- Loose middle piece between two coupling hubs. It passes torque, takes up small offsets between the shafts and insulates one from the other.
- Hubs: PEEK, 21 mm diameter, end faces 5 mm apart. Each has a slot across its face, 6 mm wide and 3 mm deep. The two slots stand at right angles.
- Metal shaft ends lie 0.5 mm below each slot's floor. The voltage between them is up to 1.1 kV peak at 13.56 MHz.
- Torque 0.33 N·m both ways, over ten slow turns. Lost motion should stay below 2° at the shaft.
- It must slide freely in both slots and never be squeezed endwise.
- Dry, no lubricant, warm air.
- 400 a year.

With no hole through it, the disc puts 10.5 mm of solid PEEK on the axis between the shaft ends, far more than 1.1 kV needs. PEEK also carries the torque. Dry against PEEK hubs it rubs and wears more than against an unlike plastic, but each tenon slides only four times the shafts' small offset in a slow turn, so the pair will do here.

The body is 21 mm in diameter, like the hubs, and 4.5 mm thick, which leaves 0.25 mm at each side in the 5 mm space. The tenons are 3 mm high, so they stay 0.25 mm off the slot floors too, and the disc is never squeezed.

Each tenon runs the full width and is 5.92 mm wide. The 0.08 mm of play lets it slide. It allows 2 x 0.08/21 rad = 0.44° in each slot, under 1° for both.

The blank is turned and parted from rod. One tenon is then milled on each face, square to the other.

The model, in FreeCAD:

```python
"""Coupling disc."""

import FreeCAD as App
import Part
from FreeCAD import Vector

HUB = 21
DISC = 4.5
TENON = 6
TENON_HIGH = 3
TENON_PLAY = 0.08

width = TENON - TENON_PLAY
height = DISC / 2 + TENON_HIGH

disc = Part.makeBox(2 * HUB, 2 * HUB, DISC, Vector(-HUB, -HUB, -DISC / 2))
upper = Part.makeBox(2 * HUB, width, height, Vector(-HUB, -width / 2, 0))
lower = Part.makeBox(width, 2 * HUB, height, Vector(-width / 2, -HUB, -height))
cylinder = Part.makeCylinder(HUB / 2, HUB, Vector(0, 0, -HUB / 2))

result = disc.multiFuse([upper, lower]).removeSplitter().common(cylinder).removeSplitter()
Part.show(result)
```
